On top of a balance's load receiver, a bar 12 mm wide, this part holds down a spring-loaded pin and gives it a fixed upper position. The pin has a flange 28.6 mm across and 1.5 mm thick, whose top must stop 13 mm above the bar while a spring pushes it up with 5.2 N, and a 7 mm shank that rises through the part; under a hand's push the flange sinks 2 mm, or tips by 2° on one edge, and has to come back to its place without sticking. Hinge clamps on the bar begin 22.5 mm to each side of the pin's axis, a guide plate level with the bar's top begins, at its middle, 20 mm in front of that axis, and a fixed cover lies 17 mm above the bar; static charge must pass from pin to bar, and production is 8,000 a year.

A flange that must be free to sink and tip should not run in a guide, so I put an upturned cup over it and let only the cup's lip touch it. The lip's underside is 13 mm above the bar. Its opening is 26.3 mm across there, so it overlaps the flange by about 1.2 mm, right at the edge on which the pin tips.

The bore is 29 mm at the lip and widens to 30 mm at the foot. That is the draft the casting needs, and it also helps the pin: the flange gets freer as it sinks and is led back to 0.2 mm of play as it rises. One core from below forms both bore and lip.

The cup is 33 mm across at its foot and 14.5 mm high, with walls of about 1.5 mm, and so clears the guide plate and the cover. It overhangs the narrow bar, so two feet reach out along it to 22 mm, just short of the hinge clamps, each with a hole for an M2.5 screw. Cup and feet come in one shot of aluminium, which also conducts the charge.

The model, in CadQuery:

```python
"""Pin bush. A cup over the pin's flange, with two feet."""

from math import radians, tan
import cadquery as cq

bush_screw_x, bush_flange, bush_seat, bush_wall, bush_bore, bush_mouth = 19, 2, 13, 1.5, 29, 26


def turned(profile):
    """A round piece from its half section (radius, z)."""
    return cq.Workplane("XZ").polyline(profile).close().revolve(360, (0, 0, 0), (0, 1, 0))


def peg(d, z0, z1, draft):
    """A boss or core pin, d across at its tip z1 and wider by its draft at its root z0."""
    return turned([(0, z0), (d / 2 + abs(z1 - z0) * tan(radians(draft)), z0), (d / 2, z1), (0, z1)])


bush_h, bush_reach = bush_seat + bush_wall, bush_screw_x + 3

r = bush_bore / 2
cup = (
    turned([(0, 0), (r + bush_wall + 0.5, 0), (r + bush_wall, bush_h), (0, bush_h)])
    .faces(">Z")
    .edges()
    .fillet(1)
)
bush = (
    cq.Workplane("XY")
    .placeSketch(cq.Sketch().rect(2 * bush_reach, 9).vertices().fillet(3))
    .extrude(bush_flange, taper=3)
    .union(cup)
    .cut(peg(bush_bore, 0, bush_seat, 2.5))
    .cut(peg(bush_mouth, bush_seat, bush_h, 5))
)
for s in (-1, 1):
    bush = bush.cut(peg(2.8, 0, bush_flange, 4).translate((s * bush_screw_x, 0, 0)))

result = bush
```
